Through the turning elbow of a wafer robot's arm this part holds a 6 mm bore, 22-tooth pulley still, and passes vacuum from lower to upper link. Heights count from the lower link's inner floor, which has a 12 mm seat 2.7 mm deep with an O-ring in it, and three slots for M3 screws at radius 10.5 that let the part be turned 9° each way; the room there has a radius of 21.5 mm, and an M3 hose fitting comes from the shoulder's side. Round it turn a sleeve of 10.5 mm bore, from 6 to 33 mm up, and a hub with an 8 mm seal bore up to 48 mm, whose port lies at 43.5 mm; the pulley sits at 48.5 mm, and its belt pulls at 53 mm with 80 N in use and 140 N in a crash. 200 a year.

Nothing can support the post along its length, since all round it turns. It is a cantilever, so stainless steel is worth its weight: aluminium would bend almost three times as far. In a crash the stem's root sees 140 N × 47.5 mm on a 10 mm section with a 4 mm bore, about 70 MPa. The lowest seal groove, 6.4 mm across, sees about 87 MPa.

The foot is 40 mm wide and 5.5 mm high, just under the sleeve. It takes three M3 threads and the hose port, and a pilot below presses the O-ring. Vacuum rises through the 4 mm bore and leaves by a cross hole into a groove between two O-ring grooves, so the hub can take it at any angle.

The top is 6 mm across, with a flat for the pulley's set screw. The slender stem is turned in three lengths, each on stiff stock.

The model, in FreeCAD:

```python
"""Elbow post."""

import math
import FreeCAD as App
import Part
from FreeCAD import Vector

SLIP = 0.03
LEAD = 0.4
PITCH = {2: 0.4, 2.5: 0.45, 3: 0.5, 4: 0.7, 5: 0.8, 6: 1, 8: 0.75, 10: 1, 12: 1, 20: 1}  # fine from M8
SEAL_R, SEAL_PLAY, GLAND_DEPTH, GLAND_W = 4, 0.08, 0.8, 1.4  # vacuum swivels for 1 mm cord
POST_PILOT_R = 6
POST_PILOT_L = 1.5
POST_SCREW_R = 10.5
NARROW_FACE = 7
SHAFT_FLAT = 0.5
FLAT_L = 8
LOWER_Z = 368
LOWER_H = 29
LOWER_LID_T = 6
ARM_FLOOR = 4
ELBOW_FOOT_R = 20
ELBOW_FOOT_H = 5.5
ELBOW_POST_TOP_Z = 429.5
ARM_PORT_Z = 415.5
ELBOW_SEAL_ZS = (412.2, 418.7)
CROSS_HOLE_D = 1.6
POST_PULLEY_Z, POST_PULLEY_BORE, ELBOW_STEM_R = 420.5, 6, 5
LOWER_LID_Z = LOWER_Z + LOWER_H
LOWER_TOP_Z = LOWER_LID_Z + LOWER_LID_T


def polar(r, angle):
    return r * math.cos(math.radians(angle)), r * math.sin(math.radians(angle))


def circle_of(r, count, start=0):
    return [polar(r, start + 360 * k / count) for k in range(count)]


def section(profile):
    """Half section of a turned piece from corners (r, z); a third number chamfers that corner."""
    points = []
    for k, (r, z, *size) in enumerate(profile):
        corner = Vector(r, 0, z)
        if size:
            for neighbour in (profile[k - 1], profile[(k + 1) % len(profile)]):
                along = Vector(neighbour[0], 0, neighbour[1]) - corner
                along.normalize()
                points.append(corner + along * size[0])
        else:
            points.append(corner)
    return Part.Face(Part.makePolygon(points + points[:1]))


def gland(r, z, width=GLAND_W):
    """Corners of an O-ring groove in a journal that runs in a bore of radius r."""
    return [(r - SEAL_PLAY, z - width / 2), (r - GLAND_DEPTH, z - width / 2), (r - GLAND_DEPTH, z + width / 2), (r - SEAL_PLAY, z + width / 2)]


def turned(profile):
    return section(profile).revolve(Vector(0, 0, 0), Vector(0, 0, 1), 360)


ELBOW_POST_SCREWS = circle_of(POST_SCREW_R, 3)
POST_PILOT = [(0, -POST_PILOT_L), (POST_PILOT_R - SLIP / 2, -POST_PILOT_L, 0.3), (POST_PILOT_R - SLIP / 2, 0)]
ELBOW_POST_Z = LOWER_Z + ARM_FLOOR
ELBOW_POST_H, ELBOW_STEM_H = ELBOW_POST_TOP_Z - ELBOW_POST_Z, LOWER_TOP_Z + 1 - ELBOW_POST_Z
ELBOW_POST_PROFILE = [
    *POST_PILOT, (ELBOW_FOOT_R, 0, LEAD), (ELBOW_FOOT_R, ELBOW_FOOT_H, LEAD), (ELBOW_STEM_R, ELBOW_FOOT_H), (ELBOW_STEM_R, ELBOW_STEM_H, LEAD),
    (SEAL_R - SEAL_PLAY, ELBOW_STEM_H), *gland(SEAL_R, ELBOW_SEAL_ZS[0] - ELBOW_POST_Z),
    *gland(SEAL_R, ARM_PORT_Z - ELBOW_POST_Z, 2), *gland(SEAL_R, ELBOW_SEAL_ZS[1] - ELBOW_POST_Z), (SEAL_R - SEAL_PLAY, POST_PULLEY_Z - ELBOW_POST_Z),
    ((POST_PULLEY_BORE - SLIP) / 2, POST_PULLEY_Z - ELBOW_POST_Z), ((POST_PULLEY_BORE - SLIP) / 2, ELBOW_POST_H, LEAD), (0, ELBOW_POST_H)]

post = turned(ELBOW_POST_PROFILE)

# flat for the port's fitting
port_z = ELBOW_FOOT_H / 2
post = post.cut(Part.makeBox(2 * SHAFT_FLAT, 2 * FLAT_L, FLAT_L, Vector(-ELBOW_FOOT_R - SHAFT_FLAT, -FLAT_L, port_z - FLAT_L / 2)))

# flat for the pulley's set screw
post = post.cut(Part.makeBox(
    POST_PULLEY_BORE, POST_PULLEY_BORE, 2 * NARROW_FACE,
    Vector(-POST_PULLEY_BORE / 2, SHAFT_FLAT - 1.5 * POST_PULLEY_BORE, POST_PULLEY_Z - ELBOW_POST_Z)))

# passage, with a drill point at its end
passage_d = 4
passage_top = ARM_PORT_Z + 1 - ELBOW_POST_Z
post = post.cut(turned([
    (0, -POST_PILOT_L - 1), (passage_d / 2, -POST_PILOT_L - 1), (passage_d / 2, passage_top), (0, passage_top + 0.3 * passage_d)]))

# screws
for x, y in ELBOW_POST_SCREWS:
    post = post.cut(Part.makeCylinder(3 / 2, ELBOW_FOOT_H + 2, Vector(x, y, -1)))

# port: M3 thread, 4 deep from the flat, then its core hole into the passage
port_start = Vector(-ELBOW_FOOT_R - 1, 0, port_z)
post = post.cut(Part.makeCylinder(3 / 2, 4 + SHAFT_FLAT + 1, port_start, Vector(1, 0, 0)))
post = post.cut(Part.makeCylinder((3 - PITCH[3]) / 2, ELBOW_FOOT_R + 1, port_start, Vector(1, 0, 0)))

# cross hole
post = post.cut(Part.makeCylinder(CROSS_HOLE_D / 2, SEAL_R, Vector(-SEAL_R, 0, ARM_PORT_Z - ELBOW_POST_Z), Vector(1, 0, 0)))

result = post.removeSplitter()
Part.show(result)
```
